We need the body of an air slide with 350 mm of travel: it is the cylinder, and the beam under a guide rail. All positions are from the bore axis, y rearward and z up. A piston 75 mm long with 12 mm lip seals runs inside at up to 8 bar; its 2.2 mm driving blade leaves through a slot leaning 40° rearward, sealed from inside by a flexible band 5.4 wide with two barbed ribs, 2.4 over their faces, that hook 7.65 from the axis. At each end a clamp nut 5.7 wide, 5 long and 1.9 thick holds the band, its outer face 10.5 from the axis. The rail's foot, 10.3 wide with 45° flanks, rests at z 8.9, centred on y -2.5, and can see 650 N sideways, applied at z 24.

Each end takes a cap with an 8 mm spigot, M4 screws at (-7.7, 5.8) and (7.7, -5.8), a 3 mm dowel at (-5, -9.5) and an air transfer at (10.5, 0). A 10 mm spanner must reach a nut at (9.5, 15.5) beside each cap. 4 mm round-slot switches fit from behind. Moving parts pass at z 8.9 behind the slot. Width limit 35 mm; 1,500 a year.

Everything that runs the full length belongs in one section, so I extrude it in 6063-T6 and draw it to size: bore, slot, band seats, dovetail, air passage and two switch grooves. The length is 350 + 75 + two 8 mm spigots + 1 mm spare at each end = 443 mm.

The slot's neck is 2.6 wide, 0.2 clear of the blade on each side, and opens to 3.2 beyond that, where the barbs hook. The band's seats leave the bore on tangents, so a slightly wide or narrow band still lies flat.

The dovetail has 45° flanks and R0.6 roots, and 2.2 mm of metal stays between its rear root and the slot, or 0.8 beside the T-slots at the ends. Its rear lip is rolled down on the rail. A hollow in the front evens the walls.

The ends are machined: M4 threads, dowel hole, a lead-in for the seals, a T-slot for a band clamp, and a notch 5.5 long and 4.1 deep for the spanner.

The part in CadQuery (millimetres):

```python
"""Barrel. x runs along it from the middle, y rearward, and z up from its underside, so the bore's axis, the brief's datum, lies at z 13.5."""

import math
import cadquery as cq

bore_d, bore_z = 12, 13.5
bore_lead = 0.5  # for the seals
barrel_l, barrel_w, barrel_r = 443, 29.4, 0.5
foot_w, foot_h = 2.2, 3.9
front_h, ledge_y, ledge_z, riser_y, barrel_h = 19.7, -11.8, 20.3, -11.3, 24.5
shelf_z = 21.6
slot_angle = 40  # the slot leans back from upright, toward the rear
seat_angle = 34  # the band's seats leave the bore on tangents, this far either side of the slot
slot_w, slot_to, neck_r = 2.6, 7.65, 0.4  # the neck, its outer end measured from the bore's axis, and its round edges
mouth_w, mouth_to = 3.2, 11.7
track_w, track_from, track_to, track_l = 6, 8.5, 10.5, 4.2  # a T-slot in each end, for the band's clamp
passage_d, passage_y = 3, 10.5  # air to the far chamber
sensor_d, sensor_gap, sensor_y, sensor_zs = 4.2, 3, 12.2, (4.4, 18.4)  # for 4 mm round-slot (C-slot) switches
spanner_l, spanner_y, spanner_z, spanner_r = 5.5, 10, 17.5, 2  # a notch in each end of the shelf, for a thin spanner on the nut beside the cap
chamber_w, chamber_h, chamber_r, chamber_at = 4.6, 10.5, 1.8, (-10.3, 10.2)  # evens the walls
cap_screws = [(-7.7, bore_z + 5.8), (7.7, bore_z - 5.8)]
barrel_thread_l = 10
dowel_d = 3
dowel_at = (-5, 4)
dowel_depth = 4.5
dowel_play = 0.03
rail_y = -4.5
dovetail_z, dovetail_us, dovetail_angle, dovetail_r, lip_r = 22.4, (-4.2, 8.2), 45, 0.6, 0.15  # u runs across from the middle of the rail
bead_w = 2.4
edge_break = 0.3
absorber_pitch = 1
nose_pitch = 0.75
THREAD = {2: (0.4, 1.6), 2.5: (0.45, 2.05), 3: (0.5, 2.5), 4: (0.7, 3.3), 5: (0.8, 4.2), 6: (nose_pitch, 5.2), 8: (absorber_pitch, 7)}


def tan(degrees):
    return math.tan(math.radians(degrees))


def slanted(v, w):
    """y and z of a point that lies v across the slot and w up it."""
    s, c = math.sin(math.radians(slot_angle)), math.cos(math.radians(slot_angle))
    return v * c + w * s, bore_z - v * s + w * c


def up_to(v, z):
    """The point at height z on the line that runs up the slot, v from its middle."""
    y0, z0 = slanted(v, 0)
    return y0 + (z - z0) * tan(slot_angle), z


def both_sides(half):
    """A closed outline from its right half."""
    return [*half, *[(-a, b) for a, b in reversed(half)]]


def sink(end, points, d, depth):
    """A round hole at each of the points, y and z, in one end."""
    return cq.Workplane("YZ", origin=(end * barrel_l / 2, 0, 0)).pushPoints(points).circle(d / 2).extrude(-end * depth)


def lead(end, at, outer_r, inner_r, depth):
    """A cone that narrows inward from one end."""
    cone = cq.Solid.makeCone(outer_r, inner_r, depth, cq.Vector(end * barrel_l / 2, *at), cq.Vector(-end, 0, 0))
    return cq.Workplane(obj=cone)


def drill_depth(d, length):
    """How deep the core hole under a blind thread goes."""
    return round(length + 1.6 * THREAD[d][0] + 0.05, 1)


def dovetail_at(z):
    """u of the dovetail's front and rear flank."""
    inset = (z - dovetail_z) / tan(dovetail_angle)
    return dovetail_us[0] + inset, dovetail_us[1] - inset


def band_seat(v):
    return v, bore_d / 2 / math.cos(math.radians(seat_angle)) - v * tan(seat_angle)


def bore_section(top):
    """The bore and the slot up to top, in v and w: the band's seats, the neck, and the mouth."""
    half = [band_seat(bore_d / 2 * math.sin(math.radians(seat_angle))), band_seat(slot_w / 2), (slot_w / 2, slot_to),
            (mouth_w / 2, slot_to + (mouth_w - slot_w) / 2), (mouth_w / 2, top)]
    outline = both_sides(half)
    bore = cq.Sketch()
    for start, end in zip(outline, outline[1:]):
        bore = bore.segment(start, end)
    bore = bore.arc(outline[-1], (0, -bore_d / 2), outline[0]).assemble()
    return bore.vertices().filter(lambda v: bore_d / 2 < v.Y < top - 0.1).fillet(neck_r).reset()


def barrel_section(lip_open=0):
    """With lip_open at 0, the finished section: the dovetail's rear lip is rolled down on the rail's foot.
    It is extruded with lip_open at 0.3: the lip stands that far open, under a bead, until that is rolled flat."""
    half = barrel_w / 2
    brow_y, brow_z = slanted(-mouth_w / 2, mouth_to)
    crest = (brow_y - (barrel_h - brow_z) / tan(slot_angle), barrel_h)
    (front_lip, rear_lip), (front, rear) = ([rail_y + u for u in dovetail_at(z)] for z in (barrel_h, dovetail_z))
    points = [(foot_w - half, 0), (half, 0), (half, shelf_z), up_to(mouth_w / 2, shelf_z), slanted(mouth_w / 2, mouth_to), (brow_y, brow_z), crest,
              (rear_lip + lip_open, barrel_h), (rear + lip_open, dovetail_z), (front, dovetail_z), (front_lip, barrel_h),
              (riser_y, barrel_h), (ledge_y, ledge_z), (-half, front_h), (-half, foot_h)]
    section = cq.Sketch().polygon([*points, points[0]])
    section = section.vertices().filter(lambda v: v.X < riser_y + 0.1 or v.X > half - 0.1 or v.Y < 0.1).fillet(barrel_r).reset()
    for z, radius in ((dovetail_z, dovetail_r), (barrel_h, lip_r)):
        section = (
            section.vertices()
            .filter(lambda v: front - 0.1 < v.X < rear + lip_open + 0.1 and abs(v.Y - z) < 0.01)
            .fillet(radius)
            .reset()
        )
    if lip_open:
        section = section.push([(rear, barrel_h + lip_open / 2)]).trapezoid(bead_w, lip_open, 45).reset().clean()
    return section


lip_open = 0

profile = cq.Workplane("YZ", origin=(-barrel_l / 2, 0, 0))
barrel = profile.placeSketch(barrel_section(lip_open)).extrude(barrel_l)

# the bore and its slot
barrel = barrel.cut(
    profile.transformed(offset=(0, bore_z, 0), rotate=(0, 0, -slot_angle))
    .placeSketch(bore_section(mouth_to + 1))
    .extrude(barrel_l)
)

# the passage, the chamber and the sensor slots
barrel = barrel.cut(profile.pushPoints([(passage_y, bore_z)]).circle(passage_d / 2).extrude(barrel_l))
barrel = barrel.cut(
    profile.pushPoints([chamber_at]).rect(chamber_w, chamber_h).extrude(barrel_l).edges("|X").fillet(chamber_r)
)
for z in sensor_zs:
    barrel = barrel.cut(
        profile.pushPoints([(sensor_y, z)]).circle(sensor_d / 2).extrude(barrel_l)
        .union(profile.pushPoints([(sensor_y + sensor_d / 2, z)]).rect(sensor_d, sensor_gap).extrude(barrel_l))
    )

# the band clamp's T-slots
barrel = barrel.cut(
    cq.Workplane("XY")
    .transformed(offset=(0, 0, bore_z), rotate=(-slot_angle, 0, 0))
    .workplane(offset=track_from)
    .pushPoints([(barrel_l / 2, 0), (-barrel_l / 2, 0)])
    .slot2D(2 * track_l + track_w, track_w)
    .extrude(track_to - track_from)
)

# the spanner notches
barrel = barrel.cut(
    cq.Workplane("XY", origin=(0, 0, spanner_z))
    .pushPoints([(end * barrel_l / 2, barrel_w / 2) for end in (1, -1)])
    .rect(2 * spanner_l, barrel_w - 2 * spanner_y)
    .extrude(barrel_h - spanner_z)
    .edges("|Z")
    .fillet(spanner_r)
)

for end in (1, -1):
    barrel = barrel.cut(sink(end, cap_screws, 4, barrel_thread_l))
    barrel = barrel.cut(sink(end, cap_screws, THREAD[4][1], drill_depth(4, barrel_thread_l)))
    dowel_r = (dowel_d + dowel_play) / 2
    barrel = barrel.cut(sink(end, [dowel_at], 2 * dowel_r, dowel_depth))
    barrel = barrel.cut(lead(end, dowel_at, dowel_r + edge_break, dowel_r, edge_break))
    barrel = barrel.cut(lead(end, (0, bore_z), bore_d / 2 + bore_lead, bore_d / 2 - bore_lead, 2 * bore_lead))

result = barrel
```
